- The end cover of a laboratory robot has a slot 246 mm wide, open at the bottom, so that it can be lifted off over two plate lanes. This part shuts the slot below the lanes, and stays on the robot when the cover comes off.
- Datum: the slot's centre line, at the underside of the frame's bottom bar, on the bar's outer face.
- The bar is a 30 mm square steel tube with 5 mm corner radii. It runs past the slot on both sides and is the only support.
- The cover's end wall stands about 40 mm outside the bar. Beside the slot, its lower wall fills the first 4 mm of height.
- Screw tabs on the bar begin 133 mm to the front of the centre line and 273 mm to the rear.
- Cables and air lines cross above; keep clear from 130 mm up. The lanes begin at 175 mm.
- Load: a wiping hand, taken as 20 N at the free edge.
- 10 to 40 °C, mild detergent; 40 a year.

The filler has to close the slot while fixed only along the bottom bar. A flat plate of 2 mm DC01 is enough: laser-cut, welded to the bar's outer face and powder coated together with the frame.

- **Width, 258 mm:** it laps 6 mm past each side of the slot, so no gap shows at its sides from straight ahead. It ends 4 mm short of the nearer screw tab.
- **Height, 114 mm:** fitted with its lower edge at 6 mm, it clears the cover's lower wall and laps 19 mm of the bar's flat face for the weld. Its top comes to 120 mm, 10 mm under the space kept for the cables. The 55 mm from there to the lanes stays open for them.
- **Stiffness:** 20 N at the top acts 95 mm above the flat of the bar. The stress is 20 x 95 / (258 x 2² / 6) = 11 MPa, so the plate needs no folded edge.
- The corners are rounded to 3 mm.

CAD program (CadQuery, mm):

```python
"""Lane filler, drawn lying flat: Y is up and Z points out from the bar.

The origin is the middle of the lower edge, on the bar's face, 6 mm above the brief's datum.
LANE_WINDOW gives the slot's front, rear, bottom and top from the robot's own zero; only its width is used here.
"""

import cadquery as cq

SHEET = 2

LANE_WINDOW = (-209, 37, -20, 280)

filler = (
    cq.Workplane("XY")
    .box(LANE_WINDOW[1] - LANE_WINDOW[0] + 2 * 6, 114, SHEET, centered=(True, False, False))
    .edges("|Z")
    .fillet(3)
)

result = filler
```
